A leg actuator moves its rod by a nut on a stainless M4 lead screw. The nut slides in a nylon guide, 8 mm square inside, that must keep it from turning. It carries an aluminium tube rod of 7 mm outside diameter, whose end is bored 5.6 mm for 6 mm of depth. With the leg down, the screw's end reaches 3.3 mm past the face on which the rod seats. A hard landing presses the rod against the nut with 530 N. Hall switches outside one wall of the guide must sense the nut by a magnet of 2 mm diameter and 1 mm thickness. The thread is greased once, for life. Annual quantity: 200.

The guide stops rotation, so the head is square: 7.6 mm, with 0.2 mm of play on each side, and 3 mm thick. I start from brass bar and turn the spigot. Brass runs well on a stainless screw, and C360 cuts a clean thread.

The spigot is 5.56 mm in diameter and 5 mm long, and is glued into the rod with retaining compound. The rod's end seats on the square head, so landing loads don't rest on the glue. The M4 thread runs through head and spigot, 8 mm in all. With the leg down, the screw fills 6.3 mm of it.

The magnet sits in a seat 2.1 mm wide and 1 mm deep, in the middle of one side of the head, flush with the surface that faces the switches. That leaves 0.8 mm of brass over the thread, so the seat can't go deeper.

The model, in CadQuery:

```python
"""Lead nut."""

import cadquery as cq

BREAK = 0.3
RUN = 0.04
LEAD_D = 4
NUT_W, NUT_T, NUT_SPIGOT, NUT_SPIGOT_L = 7.6, 3, 5.6, 5
MAGNET, MAGNET_SEAT = (2, 1), 2.1  # in the nut, for the end switches

nut = (
    cq.Workplane("XY")
    .box(NUT_W, NUT_W, NUT_T, centered=(True, True, False))
    .faces("<Z")
    .workplane()
    .circle((NUT_SPIGOT - RUN) / 2)
    .extrude(NUT_SPIGOT_L)
    .faces("<Z")
    .edges()
    .chamfer(BREAK)
    .faces(">Z")
    .workplane()
    .hole(LEAD_D)  # M4
    .faces(">Y")
    .workplane(centerOption="CenterOfBoundBox")
    .hole(MAGNET_SEAT, MAGNET[1])
)

result = nut
```
